One pin carries all four rollers of a slit valve's clamping cam. From its middle outward, each side has half of a 47 mm wide crosshead with a 12 mm bore, a cam roller with a 15 mm wide hub, a 2.5 mm plate, and a second roller of the same size that runs on a fixed rail. The rollers have 12 mm bores. The stack ends 56 from the middle and must not come off; the side plates leave room to 58.5 each way.

At worst the cam presses 3.8 kN on each inner roller, and the outer roller beside it pushes back equally, 17.5 mm further out. The pin has to slide out for roller changes, with only one side open at a time. It works in greased air at up to 60 °C. 300 a year.

The opposed roller loads make a couple: 3.8 kN x 17.5 mm = 67 N m, which runs right through the crosshead. On a 12 mm section that is about 400 MPa, too much for a soft stainless bar. I use 16MnCr5, turned, case-hardened and ground to 11.98. That leaves 0.02 mm in the nominal bores, so the pin slides out by hand.

A shoulder or head would stop it leaving through one side, so the pin is plain and symmetrical. Each end has a groove 1.1 wide and 11.5 across for a standard 12 mm circlip, starting 56 from the middle where the stack ends. A 0.9 mm land remains outside each groove. The length comes to 116, which keeps 0.5 mm off the side plates.

The part in build123d (millimetres):

```python
"""Roller pin. Each end takes a cam roller and, next to it, the track roller that bears its load."""

from build123d import *

FIT = 0.04
SIDES = (-1, 1)
ROLLER_W = 14
ROLLER_HUB_W = 15
PIN_D = 12
HUB_W = 76
EAR_GAP = HUB_W - 2 * ROLLER_W
YOKE_W = EAR_GAP + ROLLER_W - ROLLER_HUB_W
BAR_T = 2.5
CLIP_D = 11.5
CLIP_SLOT = 1.1
CLIP_EDGE = 0.9
BAR_Y = YOKE_W / 2 + ROLLER_HUB_W + BAR_T / 2
CLIP_Y = BAR_Y + BAR_T / 2 + ROLLER_HUB_W
PIN_L = 2 * (CLIP_Y + CLIP_SLOT + CLIP_EDGE)
UP = (Align.CENTER, Align.CENTER, Align.MIN)


def make_ring(outer, inner, height):
    with BuildPart() as ring:
        Cylinder(outer / 2, height, align=UP)
        Hole(inner / 2)
    return ring.part


with BuildPart() as pin:
    Cylinder((PIN_D - FIT / 2) / 2, PIN_L)
    with Locations([(0, 0, s * (CLIP_Y + CLIP_SLOT / 2) - CLIP_SLOT / 2) for s in SIDES]):
        add(make_ring(PIN_D, CLIP_D, CLIP_SLOT), mode=Mode.SUBTRACT)

result = pin.part
```
